A robot's upper arm ends in a fork that holds the elbow drive. One side of the fork is driven; design the other, which only carries a bearing.

The datum is where the elbow axis crosses the arm's centre line: x along the axis toward your part, y back, z up the arm. The upper drive has a flat flank at x = 22, from z = 36 to 79.5, with tapped M2.5 holes at y = ±14.5, z = 48 and 73. The elbow drive ends at x = 22 too, but swings 115 degrees about the axis and needs 1 mm of air. In its end sits a ball bearing, 10 x 15 x 4 mm, from x = 18.5 to 22.5, whose inner ring your part must carry.

The bearing can load it with 250 N in any direction across its axis. A cover leaves room to x = 28 and y = ±24, but its corners are round: at x = 26 only y = ±20 is free. Keep it light. 200 a year.

One flat cheek can serve both drives if it is stepped. It is 4 mm thick on the upper flank; below z = 35 its inner face is set back to x = 23, which gives the swinging case its 1 mm and leaves 3 mm of metal.

The journal is milled in one with the cheek: 9.98 mm in diameter, so that the bearing slides on at assembly, with a 0.5 mm shoulder that touches only the inner ring.

The outline is 37 mm wide at the four screws and tapers to a 14 mm radius round the axis. A slot of 16 x 30 mm between the screws saves weight. For a load across the arm, the worst section is at the lower screws, 48 mm from the axis: 250 x 48 = 12,000 N mm on about 575 mm³, net of slot and holes, or 21 MPa. A load along the arm acts at the bearing's middle, 4 mm beside the middle of the 3 mm metal: 250 x 4 = 1,000 N mm on 28 x 3² / 6 = 42 mm³, or 24 MPa, and 3 MPa of plain pull make 27 MPa. A slanting load stays below the sum of both, 48 MPa. 6061-T6 takes that easily and mills well.

The model, in CadQuery:

```python
"""Idler elbow cheek. The axes point as in the brief, but z = 0 lies 110 mm above the elbow axis."""

import cadquery as cq

LEAD_IN = 0.3  # chamfer on seats, spigots and shaft ends
CLEAR = 2.9  # ISO 273 medium

ARM_HALF = 44 / 2
ARM_LENGTH = 44
BEARING_W = 4
MOUNT = 14.5  # side holes, from the middle of each flank
ROWS = (7 + BEARING_W, 32 + BEARING_W)  # side holes, behind the output face
IDLER_BORE, IDLER_W = 10, 4  # 6700

LINK_T = 4
IDLER_GAP = 1
IDLER_SHOULDER = 0.5
UPPER_ARM = 110
ARM_YAW_Z = -ARM_HALF - LINK_T
ELBOW_WINDOW_Z = -75


def idler_stub(origin):
    """Journal and shoulder for an idler bearing, standing on a cheek's face."""
    r, top = IDLER_BORE / 2 - 0.01, IDLER_SHOULDER + IDLER_W - 0.2
    journal = cq.Workplane("YZ", origin=origin).circle(r).extrude(-top).faces("<X").chamfer(LEAD_IN)
    shoulder = cq.Workplane("YZ", origin=origin).circle(r + 0.8).extrude(-IDLER_SHOULDER)
    return journal.union(shoulder)


top = ARM_YAW_Z - BEARING_W - 3
idler_x = ARM_LENGTH / 2 + IDLER_GAP

cheek = (
    cq.Workplane("YZ", origin=(ARM_HALF, 0, 0))
    .moveTo(-14, -UPPER_ARM)
    .threePointArc((0, -UPPER_ARM - 14), (14, -UPPER_ARM))
    .lineTo(18.5, top - 34)
    .lineTo(18.5, top)
    .lineTo(-18.5, top)
    .lineTo(-18.5, top - 34)
    .close()
    .extrude(LINK_T)
    .edges("|X and >Z")
    .fillet(4)
)

slot = cq.Workplane("YZ", origin=(ARM_HALF, 0, top - 21)).slot2D(30, 16, 90).extrude(LINK_T)
window = cq.Workplane("XY", origin=(0, -30, -UPPER_ARM - 30)).box(
    idler_x, 60, ELBOW_WINDOW_Z + UPPER_ARM + 30, centered=False
)
screw_holes = (
    cq.Workplane("YZ", origin=(ARM_HALF, 0, ARM_YAW_Z))
    .pushPoints([(u, -row) for row in ROWS for u in (-MOUNT, MOUNT)])
    .circle(CLEAR / 2)
    .extrude(LINK_T)
)

result = (
    cheek.cut(slot)
    .cut(window)
    .union(idler_stub((idler_x, 0, -UPPER_ARM)))
    .cut(screw_holes)
)
```
